- The vehicle's main electronics housing is a black-anodised aluminium tube, 130 mm outside, lying along a plastic deck. Two of these hold it.
- Datum: the tube's axis.
- The deck's top is 35 mm below the axis. It has a slot 140 mm wide under the tube, and 6.6 mm holes at ±84 mm.
- Above, a float leaves 78 mm over the axis and 100 mm to each side.
- The housing weighs about 7.5 kg in air. Shocks of 5 g must neither slide nor turn it: 184 N on each holder.
- The anodised surface must not be scratched or touched by other metals.
- It must be possible to loosen and turn the housing in place.
- 24 a year, used in sea water.

The tube's coating decides the material: HDPE doesn't scratch it, takes up no water and keeps the steel bolts away. A ring routed from 20 mm sheet needs no tooling.

The ring is 10 mm thick radially, so its top at 75 mm passes 3 mm under the float. Its lower part hangs through the deck's slot. A foot 188 mm wide and 40 mm high stands on the deck and takes both M6 bolts.

A 4.4 mm slit runs from the bore out through one side of the foot, across that bolt. So one bolt both holds the clamp down and draws it shut, and loosening it frees the tube. The slit is cut last, when the bore is finished.

HDPE should see no more than 15 MPa under a 12 mm washer, which allows about 1.2 kN. That pinches the tube from two sides; at a friction of 0.2 it holds 2 × 1,200 × 0.2 = 480 N against 184 N. HDPE creeps, so the bolt needs checking at service.

The model, in CadQuery:

```python
"""Housing clamp."""

from math import hypot
import cadquery as cq

CLEAR = {2: 2.4, 2.5: 2.9, 3: 3.4, 4: 4.5, 5: 5.5, 6: 6.6, 8: 9}
SIDES = (-1, 1)  # port, starboard
PLATE = 12
DECK_Z = 156
DECK_TOP = DECK_Z + PLATE
TUBE_R = 65
MAIN_Z = 203
CLAMP_THICK = 20
CLAMP_BOLT_Y = 84
CLAMP_HALF = 94
CLAMP_FOOT = 40
CLAMP_SLIT = 4.4


def make_housing_clamp():
    """A slit ring about the housing's axis, y up; one of the bolts that hold it to the deck draws it shut."""
    foot, r = DECK_TOP - MAIN_Z, TUBE_R + 10
    lugs = (
        cq.Workplane("XY")
        .center(0, foot + CLAMP_FOOT / 2)
        .rect(2 * CLAMP_HALF, CLAMP_FOOT)
        .extrude(CLAMP_THICK)
        .edges("|Z")
        .fillet(3)
    )
    clamp = (
        cq.Workplane("XY")
        .circle(r)
        .extrude(CLAMP_THICK)
        .union(lugs)
        .edges("|Z")
        .filter(lambda e: abs(hypot(e.Center().x, e.Center().y) - r) < 0.01 and abs(e.Center().y) > 1)
        .fillet(3.2)
    )
    tube = cq.Workplane("XY").circle(TUBE_R).extrude(CLAMP_THICK)
    slit = (
        cq.Workplane("XY")
        .box(CLAMP_HALF, CLAMP_SLIT, CLAMP_THICK, centered=False)
        .translate((0, -10 - CLAMP_SLIT, 0))
    )
    bolts = (
        cq.Workplane("XZ", origin=(0, foot + CLAMP_FOOT, CLAMP_THICK / 2))
        .pushPoints([(s * CLAMP_BOLT_Y, 0) for s in SIDES])
        .circle(CLEAR[6] / 2)
        .extrude(CLAMP_FOOT)
    )
    return clamp.cut(tube).cut(slit).cut(bolts)


result = make_housing_clamp()
```
